Where a moving arm passes through a slot closed by a PTFE-faced rubber lip, a guide on the arm's leading edge must ease the lip aside at up to 0.78 m/s, in dry coating powder. The arm is 10 mm thick, with two M3 threads 9 mm deep and 8 mm apart in the middle of that edge. Measured from the arm's inner face and the midpoint of the threads, the closed lip runs from a root 12 mm outside and 3 mm behind to a tip 4.7 mm inside and 31 mm ahead; four guides per machine make 480 a year.

This is a wedge that must get under the lip before the arm arrives. I mill it from acetal, which slides dry on the lip's facing.

The inner side is flat and flush with the arm. The outer side rises from a 1 mm tip to the arm's full 10 mm over 32 mm of travel, about 16 degrees, followed by an 8 mm land.

The wedge is 34 mm wide, so its front edge lies 17 mm ahead of the screws. There the closed lip stands 2.2 mm outside the arm's inner face, and the 1 mm tip slips under it with 1.2 mm to spare.

A 21 mm opening leaves two prongs and makes room for the screw heads on a 5 mm foot. M3 x 12 screws then reach 7 mm into the arm.

CAD program (FreeCAD, mm):

```python
"""Seal plough. It stands on the arm's edge at z = 0, with the midpoint of the threads at x = 0 and the arm's inner face at y = -5."""

import FreeCAD as App
import Part
from FreeCAD import Vector

CLEAR = {3: 3.4, 4: 4.5, 5: 5.5, 6: 6.6, 8: 9, 10: 11}  # clearance holes for metric screws, by thread size
ARM_T = 10
PLOUGH_W = 34
PLOUGH_H = 40
PLOUGH_LAND = 8
PLOUGH_TIP = 1
PLOUGH_SEAT = 5
PLOUGH_SCREW_X = (-4, 4)
PLOUGH_GAP = 21
PLOUGH_R = 3.5


def plough_outline(x):
    half = ARM_T / 2
    points = [(-half, 0), (half, 0), (half, PLOUGH_LAND), (PLOUGH_TIP - half, PLOUGH_H), (-half, PLOUGH_H)]
    return Part.Face(Part.makePolygon([Vector(x, y, z) for y, z in points + points[:1]]))


part = plough_outline(-PLOUGH_W / 2).extrude(Vector(PLOUGH_W, 0, 0))
holes = [Part.makeCylinder(CLEAR[3] / 2, PLOUGH_SEAT, Vector(x, 0, 0)) for x in PLOUGH_SCREW_X]

# the screws' heads lie between two prongs
gap = Part.makeBox(PLOUGH_GAP, 2 * ARM_T, PLOUGH_H, Vector(-PLOUGH_GAP / 2, -ARM_T, PLOUGH_SEAT))
gap = gap.makeFillet(PLOUGH_R, [e for e in gap.Edges if abs(e.CenterOfMass.y) < 0.001])

for tool in holes + [gap]:
    part = part.cut(tool)

result = part.removeSplitter()
Part.show(result)
```
